- Job: one half of the pressure housing of a vane rotary actuator. It carries one shaft bearing.
- Datum: shaft axis and split face, z = 0. The ports face +x.
- Chamber: 54 mm bore to z = 21. Rubber lips sweep it and cross the split.
- Bearing, 28 x 8 mm: z = 26 to 34, fitted from the chamber. Gland ring, 35.05 x 4.6 mm: from z = 21.
- Other half: four M6 screws on a 55 mm square, 4 mm dowels at (-34.5, 0) and (19, 29), O-ring 58 x 1.5 mm.
- Inner stopper: M5 screw from +x at y = -6, z = 10; 4 mm guide pin at (21, 5.5). Its air inlet is at y = 7, z = 10, for an R 1/8 fitting.
- Machine: end face at z = 36, 25 h9 pilot 3 mm high, six M6 on a 50 mm circle, four M6 through screws on 66 x 34 mm.
- Loads: 1.5 MPa proof, 1,114 N on the bearing.
- Pressure die castings may be 7 mm thick at most.
- 20,000 a year.

The end wall is 15 mm thick, beyond the limit for pressure die casting, so this is a gravity die casting in A356. The flange's sides have 1 degree of draft away from the split. The 60 mm boss has none, so its side is turned along with the pilot. Six pockets, 4.5 mm deep, thin the boss between its threads.

Chamber, gland seat and bearing seat are turned from the split side. The bearing is pressed into 27.98 mm against a shoulder that leaves a 21 mm hole, through which a drift can push it out.

The split face is one plane. Its groove is 1.15 mm deep, which squeezes the 1.5 mm cord by 23 percent, and lies 1.2 mm from the bore's mouth. That narrow land closes with the face, so little air slips round the lips. The bore's lead-in is only 0.16 mm deep, for the lips to fill.

The body screws' holes have 16 mm of thread below 9 mm corner recesses. The dowels are pressed into 3.98 mm holes.

The model, in FreeCAD:

```python
"""Long body."""

import math
import FreeCAD as App
import Part
from FreeCAD import Vector

BODY_L = 70
SPLIT = -1  # from the body's middle, toward the short end
SQUARE, CORNER_R = 67, 6
PAD_SPAN, PAD_W = 78, 46
BOSS_D, BOSS_H, BOSS_R = 60, 11, 0.8
PILOT_D, PILOT_H = 24.98, 3  # centring pilot 25 h9
LONG_FLANGE = BODY_L / 2 - BOSS_H - SPLIT
RECESS_R, RECESS_DEPTH = 7.5, 9
NOTCH_OUTER, NOTCH_INNER, NOTCH_X, NOTCH_DEPTH = 16, 12, 31, 6
POCKET_AT, POCKET_L, POCKET_W, POCKET_R = 21.5, 11, 9, 2
POCKET_DEPTH = 4.5
WALL_DRAFT, RECESS_DRAFT, POCKET_DRAFT = 1, 2, 3.5
CAST_R, ROOT_R = 0.8, 0.4
LEAD_IN = 0.3
SEAM = 0.2
DRILL_POINT = 140
MOUNT_GRID, MOUNT_D = (66, 34), 6.5  # four M6 through screws
FACE_PCD, FACE_HOLES, FACE_THREAD, FACE_DRILLED = 50, 6, 9, 10.5  # depths
M6 = 6
M6_CORE = 5
M5_CLEAR = 5.5
SCREW_GRID = 55
PORT_Y, PORT_Z = 7, 9
PORT_D = 9.728
PORT_CORE = 8.7
PORT_THREAD, PORT_DRILLED = 7.6, 9.1  # for the longest R 1/8 fitting
ORIFICE_D = 3
STOPPER_SCREW_Y, COUNTERBORE_D, COUNTERBORE_DEPTH = -6, 11, 6.3
DOWELS_AT = [(-34.5, 0), (19, 29)]  # in the long half; they line up the bores, and fit one way only
DOWEL_L = 10
DOWEL_TIGHT = 3.98
DOWEL_CORE = 3.8
DOWEL_DRILLED = 6.5
BORE_D = 54
CHAMBER_L = 40
CHAMBER_R = 2  # between bore and end wall; the seals' matching corners ramp them into the bore
MOUTH_L, MOUTH_ANGLE = 0.6, 15  # each bore's lead-in; it is shallower than the squeeze, so the lips fill it
MOUTH_D = BORE_D + 2 * MOUTH_L * math.tan(math.radians(MOUTH_ANGLE))
BODY_RING, STATIC_CORD, REBATE_DEPTH = 58, 1.5, 1.15
FACE_GROOVE_D, FACE_GROOVE_W = BODY_RING + 2 * STATIC_CORD, 2.1  # the O-ring lies against the groove's outer wall
BEARING_W = 8
SEAT_D = 27.98
BEARING_Z = 25
PILOT_BORE = 21  # a drift reaches the bearing through it
GLAND_SEAT = 35
GLAND_T = 4.6
PIN_AT = (21, 5.5)
PIN_FREE, PIN_DRILLED = 4.4, 4.2  # the pins only guide the stopper until its screws seat it on the bore

ORIGIN = Vector(0, 0, 0)
X_DIR, Z_DIR = Vector(1, 0, 0), Vector(0, 0, 1)


def turned(points):
    """A solid of revolution about z through (diameter, z) points."""
    profile = [Vector(d / 2, 0, z) for d, z in points]
    return Part.Face(Part.makePolygon(profile + profile[:1])).revolve(ORIGIN, Z_DIR, 360)


def point_length(d, angle=DRILL_POINT):
    return d / 2 / math.tan(math.radians(angle / 2))


def blind_hole(d, depth, core, drilled, point=DRILL_POINT):
    """A tapped or reamed hole with its lead-in, down from z = 0."""
    return turned([(0, 0), (d + 2 * LEAD_IN, 0), (d, -LEAD_IN), (d, -depth), (core, -depth),
                   (core, -drilled), (0, -drilled - point_length(core, point))])


def rounded(corners, inset, z):
    """A wire through counterclockwise (x, y, radius) corners, moved inward by the inset."""
    points = [Vector(x, y, z) for x, y, r in corners]
    arcs = []
    for i, (x, y, r) in enumerate(corners):
        before = (points[i] - points[i - 1]).normalize()
        after = (points[(i + 1) % len(points)] - points[i]).normalize()
        n1, n2 = Vector(before.y, -before.x, 0), Vector(after.y, -after.x, 0)
        side = r if before.cross(after).z > 0 else -r  # negative in an inner corner
        centre = points[i] - (n1 + n2) * (side / (1 + n1.dot(n2)))
        reach = side - inset
        arcs.append((centre + n1 * reach, centre + (n1 + n2).normalize() * reach, centre + n2 * reach))
    edges = []
    for i, arc in enumerate(arcs):
        edges.append(Part.LineSegment(arcs[i - 1][2], arc[0]).toShape())
        edges.append(Part.Arc(*arc).toShape())
    return Part.Wire(edges)


def cored(outline, depth, angle):
    """The room that a die's core leaves under an outline: drafted, with a round foot."""
    inset = depth * math.tan(math.radians(angle))
    room = Part.makeLoft([outline(inset, -depth), outline(0, 0)], True, True)
    return room.makeFillet(CAST_R, [e for e in room.Edges if abs(e.CenterOfMass.z + depth) < 1e-3])


def rims(part, d, z):
    """The circular edges of that diameter at that height."""
    return [e for e in part.Edges
            if not e.Degenerated and isinstance(e.Curve, Part.Circle)
            and abs(2 * e.Curve.Radius - d) < 1e-3 and abs(e.Curve.Center.z - z) < 1e-3]


def grid(x_span, y_span):
    """The four corners of a centred rectangle."""
    return [(x, y) for x in (-x_span / 2, x_span / 2) for y in (-y_span / 2, y_span / 2)]


def level(flange, from_middle):
    """The z in a half of a place that is measured from the body's middle."""
    return flange + BOSS_H - BODY_L / 2 + from_middle


def flange_outline(inset, z):
    s, x, y = SQUARE / 2, PAD_SPAN / 2, PAD_W / 2
    return rounded([(x, -y, CAST_R), (x, y, CAST_R), (s, y, CAST_R), (s, s, CORNER_R),
                    (-s, s, CORNER_R), (-s, y, CAST_R), (-x, y, CAST_R), (-x, -y, CAST_R),
                    (-s, -y, CAST_R), (-s, -s, CORNER_R), (s, -s, CORNER_R), (s, -y, CAST_R)], inset, z)


def recess_outline(inset, z):
    """A slot along y, twice as long as it is wide."""
    r, y = RECESS_R - inset, RECESS_R
    a, b, c, d = Vector(r, -y, z), Vector(r, y, z), Vector(-r, y, z), Vector(-r, -y, z)
    return Part.Wire([Part.LineSegment(a, b).toShape(),
                      Part.Arc(b, Vector(0, y + r, z), c).toShape(),
                      Part.LineSegment(c, d).toShape(),
                      Part.Arc(d, Vector(0, -y - r, z), a).toShape()])


def notch_outline(inset, z):
    """A trapezoid that is NOTCH_OUTER wide at the pad's face and runs on beyond it."""
    far, wide, narrow = PAD_SPAN - NOTCH_X, NOTCH_OUTER - NOTCH_INNER / 2, NOTCH_INNER / 2
    r = 2 * CAST_R
    return rounded([(far, -wide, r), (far, wide, r), (NOTCH_X, narrow, r), (NOTCH_X, -narrow, r)], inset, z)


def pocket_outline(inset, z):
    x1, x2, y = POCKET_AT - POCKET_L / 2, POCKET_AT + POCKET_L / 2, POCKET_W / 2
    return rounded([(x2, -y, POCKET_R), (x2, y, POCKET_R), (x1, y, POCKET_R), (x1, -y, POCKET_R)], inset, z)


def outer_cores(flange):
    """Corner recesses, pad notches and the pockets of the boss."""
    recess = cored(recess_outline, RECESS_DEPTH, RECESS_DRAFT)
    notch = cored(notch_outline, NOTCH_DEPTH, RECESS_DRAFT).translated(Vector(0, 0, flange))
    pocket = cored(pocket_outline, POCKET_DEPTH, POCKET_DRAFT).translated(Vector(0, 0, flange + BOSS_H))
    rooms = [recess.translated(Vector(x, y, flange)) for x, y in grid(SCREW_GRID, SCREW_GRID + 2 * RECESS_R)]
    rooms += [notch.rotated(ORIGIN, Z_DIR, angle) for angle in (0, 180)]
    rooms += [pocket.rotated(ORIGIN, Z_DIR, (i + 0.5) * 360 / FACE_HOLES) for i in range(FACE_HOLES)]
    return rooms


def chamber_profile(flange):
    """Lead-in, bore and end wall, as (diameter, z); the corner is still sharp."""
    wall = level(flange, CHAMBER_L / 2)
    return [(MOUTH_D, 0), (BORE_D, MOUTH_L), (BORE_D, wall), (GLAND_SEAT, wall)]


def seat_profile(flange):
    """Seats of gland ring and bearing, from the end wall outward. The lips sweep that wall, so the gland ring has the lead-in."""
    step, floor = level(flange, CHAMBER_L / 2 + GLAND_T), level(flange, BEARING_Z + BEARING_W)
    return [(GLAND_SEAT, step), (SEAT_D + 2 * LEAD_IN, step), (SEAT_D, step + LEAD_IN), (SEAT_D, floor), (PILOT_BORE, floor)]


def body_room(flange):
    top = flange + BOSS_H + PILOT_H
    sharp = turned([(0, 0), *chamber_profile(flange), *seat_profile(flange),
                    (PILOT_BORE, top - LEAD_IN), (PILOT_BORE + 2 * LEAD_IN, top), (0, top)])
    return sharp.makeFillet(CHAMBER_R, rims(sharp, BORE_D, level(flange, CHAMBER_L / 2)))


def body_half(flange):
    """All that the two halves have in common, before they are bored."""
    end, wall = flange + BOSS_H, level(flange, CHAMBER_L / 2)
    face_hole = blind_hole(M6, FACE_THREAD, M6_CORE, FACE_DRILLED, point=180)
    port = blind_hole(PORT_D, PORT_THREAD, PORT_CORE, PORT_DRILLED)
    pin_hole = turned([(0, 0), (PIN_FREE + 2 * LEAD_IN, 0), (PIN_FREE, -LEAD_IN), (PIN_FREE, -PIN_DRILLED),
                       (0, -PIN_DRILLED - point_length(PIN_FREE))])
    mount_hole = turned([(0, 0), (MOUNT_D + 2 * LEAD_IN, 0), (MOUNT_D, -LEAD_IN), (MOUNT_D, -flange), (0, -flange)])

    # Drafted flange, with the seam's chamfer at its foot
    draft = math.radians(WALL_DRAFT)
    half = Part.makeLoft([flange_outline(SEAM, 0),
                          flange_outline(SEAM * math.sin(draft), SEAM * math.cos(draft)),
                          flange_outline(flange * math.tan(draft), flange)], True, True)
    for d, z, height in ((BOSS_D, flange, BOSS_H), (PILOT_D, end, PILOT_H)):
        half = half.fuse(Part.makeCylinder(d / 2, height, Vector(0, 0, z))).removeSplitter()
        half = half.makeFillet(ROOT_R, rims(half, d, z))
    half = half.makeFillet(BOSS_R, rims(half, BOSS_D, end))
    half = half.makeChamfer(LEAD_IN, rims(half, PILOT_D, end + PILOT_H))
    half = half.cut(outer_cores(flange))
    half = half.cut(pin_hole.rotated(ORIGIN, X_DIR, 180).translated(Vector(*PIN_AT, wall)))

    # Mounting holes
    face_hole = face_hole.translated(Vector(FACE_PCD / 2, 0, end))
    half = half.cut([face_hole.rotated(ORIGIN, Z_DIR, i * 360 / FACE_HOLES) for i in range(FACE_HOLES)])
    half = half.cut([mount_hole.translated(Vector(x, y, flange)) for x, y in grid(*MOUNT_GRID)])

    # One port with its orifice, and one stopper screw
    pad, z = PAD_SPAN / 2, level(flange, PORT_Z)
    at_port = App.Placement(Vector(pad, PORT_Y, z), App.Rotation(Vector(0, 1, 0), 90))
    half = half.cut(port.transformed(at_port.toMatrix()))
    half = half.cut(Part.makeCylinder(ORIFICE_D / 2, pad, Vector(0, PORT_Y, z), X_DIR))
    half = half.cut(Part.makeCylinder(M5_CLEAR / 2, pad, Vector(0, STOPPER_SCREW_Y, z), X_DIR))
    return half.cut(Part.makeCylinder(COUNTERBORE_D / 2, COUNTERBORE_DEPTH,
                                      Vector(pad - COUNTERBORE_DEPTH, STOPPER_SCREW_Y, z), X_DIR))


common, room = body_half(LONG_FLANGE), body_room(LONG_FLANGE)
dowel_hole = blind_hole(DOWEL_TIGHT, DOWEL_L / 2, DOWEL_CORE, DOWEL_DRILLED).rotated(ORIGIN, X_DIR, 180)
half = common.cut(room)

# Groove for the body O-ring
groove = Part.makeCylinder(FACE_GROOVE_D / 2, REBATE_DEPTH).cut(
    Part.makeCylinder(FACE_GROOVE_D / 2 - FACE_GROOVE_W, REBATE_DEPTH))
half = half.cut(groove)

half = half.cut([Part.makeCylinder(M6 / 2, LONG_FLANGE, Vector(x, y, 0)) for x, y in grid(SCREW_GRID, SCREW_GRID)])
half = half.makeChamfer(LEAD_IN, rims(half, M6, 0))
half = half.cut([dowel_hole.translated(Vector(x, y, 0)) for x, y in DOWELS_AT])

result = half
Part.show(result)
```
